Job: block a breaker's ON control whenever its trip shaft is out of the rest position. Quantity: 1,000 a year.

The lever turns on a 7.94 mm journal, in a space 3.34 mm wide between another lever and the journal's head. From that pivot:

- ON turns a paddle about a shaft 45 mm forward and 18 mm down. The paddle's rear face is 49 mm forward, and the tab to be blocked reaches from 5 mm below to 4 mm above the pivot. The breaker closes once the paddle has turned 9°.
- A 3 mm pin in the trip shaft supports the lever from below, 29.3 mm forward and 27.3 mm up, and then ON must be free. When the trip shaft turns, the pin sinks and the lever should follow by 7°.
- A 1.8 N spring pulls down 12 mm in front of the pivot.
- A fixed 4 mm pin, 18 mm rearward and 6 mm up, can limit the drop.

A push of 30 N on ON puts about 33 N on the lever. Dry, indoors.

Loads are small and all the contacts lie in one plane, so a flat laser-cut lever is enough. Galvanised sheet of 3.04 mm leaves 0.15 mm on each side in the 3.34 mm space.

The nose reaches 48.4 mm forward. Dropped, it stands 0.6 mm behind the paddle, which it stops after about 0.6 / 22 rad = 1.6°, long before the 9° that close the breaker. The push arrives no more than 4 mm above the pivot, almost end-on. Friction above 4/48 = 0.08 is enough to keep the nose from being pushed up, and the spring helps.

Raised by 7°, the nose clears the tab by 2.4 mm, and by about 1 mm as the paddle turns.

An upright arm ends in a finger that points forward and lies on the trip shaft's pin. Its tip has a radius of 2 mm, so it slides as the pin sinks. The short tail behind the pivot meets the fixed pin and ends the drop. A 4 mm hole takes a stud for the spring.

The part in FreeCAD (millimetres):

```python
"""Ready lever. Its finger lies on the trip shaft's pin, so it bars ON while OFF is held, the actuator is out or the opening latch is not home."""

import math

import FreeCAD as App
import Part
from FreeCAD import Vector


def polar(radius, angle):
    return Vector(radius * math.cos(math.radians(angle)), radius * math.sin(math.radians(angle)), 0)


SHEET = 3.04
ZERO = Vector(0, 0, 0)
JOURNAL_D = 8
STUD_D = 4
TRIP_SHAFT = Vector(-105, 205, 0)
PADDLE_FLAT = 4
PLATE_FRONT_Y = TRIP_SHAFT.x - PADDLE_FLAT
INTERLOCK = Vector(-60, 171, 0)
INTERLOCK_TURN = 7
READY_STUD = INTERLOCK - Vector(12, -1, 0)
LIFTER_WAY = -28
LIFTER_D = 3
LIFTER_LONG = 20


def outline(*corners):
    """A polygon in the YZ plane; the third number rounds that corner."""
    points = [Vector(0, corner[0], corner[1]) for corner in corners]
    arcs = []
    for i, point in enumerate(points):
        radius = corners[i][2]
        back = (points[i - 1] - point).normalize()
        ahead = (points[(i + 1) % len(points)] - point).normalize()
        half = back.getAngle(ahead) / 2
        reach = radius / math.tan(half)
        middle = (back + ahead).normalize() * (radius / math.sin(half) - radius)
        arcs.append((point + back * reach, point + middle, point + ahead * reach))
    edges = []
    for arc, following in zip(arcs, arcs[1:] + arcs[:1]):
        edges.append(Part.Arc(*arc).toShape())
        edges.append(Part.LineSegment(arc[2], following[0]).toShape())
    return Part.Face(Part.Wire(edges))


def flat_piece(shape, thick, *holes):
    """Plate of that outline, from x = 0; holes are (diameter, centre, centre, ...)."""
    part = shape.extrude(Vector(thick, 0, 0))
    for d, *centres in holes:
        for centre in centres:
            part = part.cut(Part.makeCylinder(d / 2, thick + 2, Vector(-1, centre.x, centre.y), Vector(1, 0, 0)))
    return part


def interlock(arm, stud):
    """Its spring lays its nose behind the ON paddle, and its tail on a stop."""
    nose = PLATE_FRONT_Y + 0.6 - INTERLOCK.x
    shape = outline((nose, 0.5, 1), (-30, 0.5, 10), (-6, -9, 6), (8, -9, 4), (11, -4, 2), (23, -4, 2), (23, 4, 2), (8, 4, 3), *arm, (nose, 6, 1))
    return flat_piece(shape, SHEET, (JOURNAL_D, ZERO), (STUD_D, stud))


def dropped(touch, *corners):
    """The corners of an interlock's arm, from where they stand about that point while it is lifted."""
    turn = App.Rotation(Vector(0, 0, 1), INTERLOCK_TURN)
    return [turn.multVec(touch - INTERLOCK + Vector(*corner)) for corner in corners]


r = 2
touch = TRIP_SHAFT + polar(LIFTER_LONG - 3, LIFTER_WAY) + polar(LIFTER_D / 2 + r, LIFTER_WAY + 90)
finger_post = dropped(touch, (12, -20, 3), (12, r + 0.5, 4), (-r, r + 0.5, r), (-r, -r, r), (5, -r, 1.5), (5, -20, 2))

result = interlock([(4, 9, 5), *finger_post], *dropped(READY_STUD, ZERO))
Part.show(result)
```
